We need 1,000 hubs a year for the driven wheels of an indoor warehouse robot. Each one carries a polyurethane tread moulded round it, 180 mm outside, 7.5 mm thick and 48 mm wide, and bolts to a gearbox flange of 78 mm diameter, whose face lies 10 mm inboard of the wheel's middle plane and has a 40 mm spigot 8 mm long and eight M6 threads, 16 mm deep, on a 63 mm circle. The tyre carries 600 N and slips at 32 N m, the torque that must pass into the tread without relying on the bond alone, and a fixed plate stands 30 mm inboard of the middle plane.

The tread fixes the seat at 180 - 2 x 7.5 = 165 mm. The hub is turned in 6061-T6 from a sawn disc, so the spigot bore and the tread's seat run true to each other.

The rim is 50 mm wide, 1 mm beyond the tread at each edge, and stays 5 mm clear of the fixed plate. The web is 12 mm thick and starts 10 mm inboard, right on the gearbox flange. An M6 x 25 screw then bites 13 mm.

A raised band, 16 mm wide and 1.5 mm high, stops the tread from creeping sideways. Twelve notches milled across it fill with polyurethane and carry the torque: 32 N m at a radius of 83 mm is about 385 N, or 32 N a notch. Six 24 mm holes take some 90 g out of the web.

The model, in build123d:

```python
"""Wheel hub."""

import math
from functools import cache
from build123d import *

WHEEL_D = 180
WHEEL_W = 50
TYRE_T = 7.5
TYRE_KEY = (16, 1.5)
TYRE_NOTCH, TYRE_NOTCHES = 16, 12
WHEEL_RIM_BORE, WEB_FROM, WEB_TO, WEB_HOLE, WEB_CIRCLE = 150, -10, 2, 24, 112
WHEEL_PILOT, WHEEL_CIRCLE = 40, 63  # ISO 9409-1 flange, eight M6
CLEAR = {3: 3.4, 4: 4.5, 5: 5.5, 6: 6.6, 8: 9}
LEAD_IN = 0.5


def polar(radius, angle, about=(0, 0)):
    return (about[0] + radius * math.cos(math.radians(angle)), about[1] + radius * math.sin(math.radians(angle)))


def circle_of(diameter, count, start=0, about=(0, 0)):
    return [polar(diameter / 2, start + 360 * k / count, about) for k in range(count)]


BAND_NOTCHES = circle_of(WHEEL_D - 2 * TYRE_T + TYRE_NOTCH + 0.4, TYRE_NOTCHES)
HANGING = (Align.CENTER, Align.CENTER, Align.MAX)


def above(points, z):
    """Places on a face that looks up."""
    return [Pos(x, y, z) for x, y in points]


def holes(places, diameter, depth):
    with Locations(*places):
        Cylinder(diameter / 2, depth, align=HANGING, mode=Mode.SUBTRACT)


def half_section(outline, edge=LEAD_IN):
    """The section of a turned piece from (diameter, z) corners, counter-clockwise, with its square outer edges chamfered."""
    points, cut = [Vector(d / 2, 0, z) for d, z in outline], []
    for before, at, after in zip(points[-1:] + points, points, points[1:] + points[:1]):
        come, go = (at - before).normalized(), (after - at).normalized()
        cut += [at - come * edge, at + go * edge] if edge and at.X and come.cross(go).Y < -0.99 else [at]
    return Face(Wire.make_polygon(cut))


def wheel_hub_section():
    """A raised band round its middle keys the tyre."""
    rim, half, key = WHEEL_D - 2 * TYRE_T, WHEEL_W / 2, TYRE_KEY[0] / 2
    band = [(rim, -key), (rim + 2 * TYRE_KEY[1], -key), (rim + 2 * TYRE_KEY[1], key), (rim, key)]
    return half_section([(WHEEL_PILOT, WEB_FROM), (WHEEL_RIM_BORE, WEB_FROM), (WHEEL_RIM_BORE, -half), (rim, -half), *band,
                         (rim, half), (WHEEL_RIM_BORE, half), (WHEEL_RIM_BORE, WEB_TO), (WHEEL_PILOT, WEB_TO)])


@cache
def make_wheel_hub():
    """Notches across the band pass the torque to the tyre."""
    with BuildPart() as hub:
        revolve(wheel_hub_section())
        holes(above(BAND_NOTCHES, TYRE_KEY[0] / 2), TYRE_NOTCH, TYRE_KEY[0])
        holes(above(circle_of(WHEEL_CIRCLE, 8), WEB_TO), CLEAR[6], WEB_TO - WEB_FROM)
        holes(above(circle_of(WEB_CIRCLE, 6), WEB_TO), WEB_HOLE, WEB_TO - WEB_FROM)
    return hub.part


result = make_wheel_hub()
```
